The rear ear of a motorcycle stand's bracket does not reach the frame: 15 mm is left between two parallel faces, and this piece fills it.

- An M12 bolt passes through ear, piece and frame on one axis and clamps them with 25 kN.
- The ear is 9.53 mm of weldable steel plate. Its flat ends 12 mm from the bolt axis, where a bend begins.
- A stiffening plate on the ear is cut to fit round this piece afterwards.
- The piece must stay on the bracket when the bolt is out, and its hole must line up with the ear's.
- It lives in spray and road salt, under the same coating as the bracket.
- 20,000 are needed a year.

A plain round tube does this job: 22 mm outside, 13.5 mm inside, 15 mm long. The outside radius of 11 mm keeps it on the ear's flat, 1 mm short of the bend. The bore is the medium clearance for M12.

With 0.5 mm chamfers on the outer edges, each end bears on a ring from 13.5 to 21 mm, which is 203 mm². The bolt's 25 kN presses on it at 123 MPa.

I use C10C, a low-carbon steel that cold forms and welds well. The slug is upset, extruded into a cup and pierced undersize, with little scrap. After the boss is welded to the ear, one drill opens both holes to 13.5 mm, so they line up without a close welding fixture.

The part in CadQuery (millimetres):

```python
"""Boss."""

import cadquery as cq

EDGE = 0.5
MOUNT_D = 13.5
BOSS_D, BOSS_H = 22, 15

result = (
    cq.Workplane("XY")
    .circle(BOSS_D / 2)
    .extrude(BOSS_H)
    .edges("%CIRCLE")
    .chamfer(EDGE)
    .faces(">Z")
    .workplane()
    .hole(MOUNT_D)
)
```
